Each of a drone's four folding arms swings on a bracket bolted to the frame. Two brackets sit the other way up, and one part must serve all four. Datum: on the frame seat, in the bracket's mid-plane, 17 from the pair of frame screws nearer the hinge and 30 from the other pair; z outward, y parallel to the hinge pin; mm.

- Frame: four M8 at x −17 and 30, y ±22.
- Hinge pin, 10 diameter, at x −28.7, z 68.9. The arm's knuckle with its bushes is 65.8 wide.
- Catch pin, 8 diameter, pressed in at x 49.7, z 43.2. A hook 24 wide grips its middle.
- A sensor 19 tall, with M3 threads at x 46, z 33 and 23, faces the hook's flank at about 1 mm.
- Arm leads need a 25 opening at (7, 0); the sensor's lead needs 10 at (8, ±22).
- The arm's tip, 750 from the hinge, lifts with 380 N.
- Outdoor use, 120,000 a year.

The lift makes 380 × 0.75 = 285 N m at the pin. Two cheeks about 71 mm apart, centre to centre, turn that into 4.0 kN each. With 4.7 mm of cheek round the 10 mm pin, the bearing stress is 86 MPa, which die-cast A380 carries.

The part is the same above and below its mid-plane, including the sensor holes in both cheeks, so it can be turned over for the other side.

The cheeks are cast with 0.7° of draft. From 54 mm up they are milled parallel to a 66 mm gap, which leaves the knuckle 0.2 mm of play. Further down they stay as cast, about 32 mm from the mid-plane, where the sensor's height brings it to 1 mm from the hook. Both pin holes are reamed through the two cheeks in line.

The web is 9 mm thick, thinned to 6 mm along its middle, with 11 mm seats under the M8 heads. Gussets beside the two screws nearest the hinge lead its load into the web.

The model, in CadQuery:

```python
"""Hinge clevis."""

import math
import cadquery as cq

HINGE_AT = (0, -38)
HINGE_D = 10
CATCH_AT, CATCH_D = (32, 38), 8
CLEVIS_SKEW, CLEVIS_STAND, CLEVIS_GAP, CLEVIS_HEIGHT, CLEVIS_WEB, CLEVIS_SEAT = 41, 44, 66, 77, 9, 11
CLEVIS_SCREWS = [(w, h) for w in (-17, 30) for h in (-22, 22)]
CABLE_WAY, CABLE_WAY_D, SWITCH_WAY, SWITCH_WAY_D = (7, 0), 25, (8, 22), 10
SWITCH_AT = (22, 42)
SWITCH_SCREWS = (0, -10)
CLEAR = {3: 3.4, 4: 4.5, 5: 5.5, 6: 6.6, 8: 8.4}  # ISO 273


def sin(a):
    return math.sin(math.radians(a))


def cos(a):
    return math.cos(math.radians(a))


def tan(a):
    return math.tan(math.radians(a))


def polar(r, a, centre=(0, 0)):
    return centre[0] + r * cos(a), centre[1] + r * sin(a)


def oblong(u0, u1, v0, v1, r):
    return (
        cq.Sketch()
        .push([((u0 + u1) / 2, (v0 + v1) / 2)])
        .rect(u1 - u0, v1 - v0)
        .reset()
        .vertices()
        .fillet(r)
    )


def trough(points, r):
    """A channel along x with its bottom corners rounded."""
    return (
        cq.Workplane("YZ", origin=(-50, 0, 0))
        .polyline(points)
        .close()
        .extrude(120)
        .edges("|X and <Z")
        .fillet(r)
    )


CLEVIS = cq.Plane(
    origin=(*polar(-CLEVIS_STAND, -CLEVIS_SKEW), 0),
    xDir=(*polar(1, 90 - CLEVIS_SKEW), 0),
    normal=(*polar(1, -CLEVIS_SKEW), 0),
)
CLEVIS_HINGE, CLEVIS_CATCH = (CLEVIS.toLocalCoords(cq.Vector(*at, 0)) for at in (HINGE_AT, CATCH_AT))
CLEVIS_DRAFT, CLEVIS_TIP, CLEVIS_MILLED = 0.7, 82, 54
CLEVIS_SWITCH = CLEVIS.toLocalCoords(cq.Vector(*SWITCH_AT, 0))
CHEEK_INSIDE = CLEVIS_GAP / 2 - 0.3 - (CLEVIS_TIP + 2 - CLEVIS_SWITCH.z) * tan(CLEVIS_DRAFT)


def switch_seat(side):
    """On the inside of a cheek: x along the cheek, parallel to the frame seat; z toward the hook."""
    return cq.Plane(
        origin=(CLEVIS_SWITCH.x, side * CHEEK_INSIDE, CLEVIS_SWITCH.z),
        xDir=(side, 0, 0),
        normal=(0, -side * cos(CLEVIS_DRAFT), sin(CLEVIS_DRAFT)),
    )


def clevis_casting():
    half = CLEVIS_HEIGHT / 2
    body = (
        cq.Workplane("XY")
        .placeSketch(oblong(-43, 61, -half, half, 3))
        .extrude(CLEVIS_TIP + 1, taper=CLEVIS_DRAFT)
    )

    # side view of the cheeks
    profile = (
        cq.Workplane("XZ", origin=(0, half + 1, 0))
        .polyline([(-50, -1), (-50, 52), (-38, CLEVIS_TIP), (-20, CLEVIS_TIP), (14, 56), (56, 54), (68, 26), (68, -1)])
        .close()
        .extrude(CLEVIS_HEIGHT + 2)
    )
    for x, z, r in ((-38, CLEVIS_TIP, 12), (-20, CLEVIS_TIP, 12), (14, 56, 30), (56, 54, 9)):
        profile = profile.edges(cq.selectors.NearestToPointSelector((x, 0, z))).fillet(r)
    body = body.intersect(profile)

    # gap between the cheeks
    inner = CLEVIS_GAP / 2 - 0.3
    foot = inner - (CLEVIS_TIP + 2 - CLEVIS_WEB) * tan(CLEVIS_DRAFT)
    body = body.cut(
        trough([(inner, CLEVIS_TIP + 2), (foot, CLEVIS_WEB), (-foot, CLEVIS_WEB), (-inner, CLEVIS_TIP + 2)], 3)
    )

    # screw seats
    rise = CLEVIS_SEAT - CLEVIS_WEB
    body = body.union(
        cq.Workplane("XY", origin=(0, 0, CLEVIS_WEB))
        .pushPoints(CLEVIS_SCREWS)
        .circle(14.6 / 2 + rise * tan(8))
        .extrude(rise, taper=8)
    )

    # gussets beside the screws that carry the hinge
    for side in (1, -1):
        for w in (CLEVIS_SCREWS[0][0] - 10.5, CLEVIS_SCREWS[0][0] + 10.5):
            rib = (
                cq.Workplane("XZ", origin=(0, 36, 0))
                .polyline([(w - 2, CLEVIS_WEB - 1), (w + 2, CLEVIS_WEB - 1), (w + 1.2, 40), (w - 1.2, 40)])
                .close()
                .extrude(72)
            )
            slope = (
                cq.Workplane("YZ", origin=(w - 5, 0, 0))
                .polyline([(side * 15, CLEVIS_WEB - 1), (side * 34, CLEVIS_WEB - 1), (side * 34, 24)])
                .close()
                .extrude(10)
            )
            body = body.union(rib.intersect(slope))

    # cable way and screw holes
    body = body.cut(
        cq.Workplane("XY").pushPoints([CABLE_WAY]).circle(CABLE_WAY_D / 2).extrude(CLEVIS_WEB, taper=-10)
    )
    body = body.cut(
        cq.Workplane("XY").pushPoints(CLEVIS_SCREWS).circle(CLEAR[8] / 2).extrude(CLEVIS_SEAT, taper=-1)
    )

    # channel along the web and window at its end
    body = body.cut(trough([(-14, CLEVIS_WEB), (-13, 6), (13, 6), (14, CLEVIS_WEB)], 2))
    body = body.cut(
        cq.Workplane("XY")
        .placeSketch(oblong(43, 56, -24, 24, 5))
        .extrude(CLEVIS_WEB, taper=3)
        .rotate((0, 0, 0), (1, 0, 0), 180)
        .translate((0, 0, CLEVIS_WEB))
    )

    for h in (half - 5, 5 - half):  # cored under the cheeks
        body = body.cut(
            cq.Workplane("XY").placeSketch(oblong(-40, 58, h - 3, h + 3, 2.5)).extrude(2.2, taper=20)
        )
    return body


clevis = clevis_casting()

# milled between the cheeks
clevis = clevis.cut(
    cq.Workplane("XY", origin=(10, 0, CLEVIS_MILLED))
    .rect(140, CLEVIS_GAP)
    .extrude(CLEVIS_TIP + 1 - CLEVIS_MILLED)
)

# hinge and catch pins
for pin, d in ((CLEVIS_HINGE, HINGE_D), (CLEVIS_CATCH, CATCH_D - 0.02)):
    clevis = clevis.cut(
        cq.Workplane("XZ", origin=(pin.x, CLEVIS_HEIGHT / 2 + 1, pin.z))
        .circle(d / 2)
        .extrude(CLEVIS_HEIGHT + 2)
    )

# switch cables and screws
for side in (1, -1):
    clevis = clevis.cut(
        cq.Workplane("XY", origin=(SWITCH_WAY[0], side * SWITCH_WAY[1], 0))
        .circle(SWITCH_WAY_D / 2)
        .extrude(CLEVIS_WEB + 1)
    )
    clevis = clevis.cut(
        cq.Workplane(switch_seat(side))
        .workplane(offset=-8)
        .pushPoints([(0, y) for y in SWITCH_SCREWS])
        .circle(CLEAR[3] / 2)
        .extrude(9)
    )

result = clevis
```
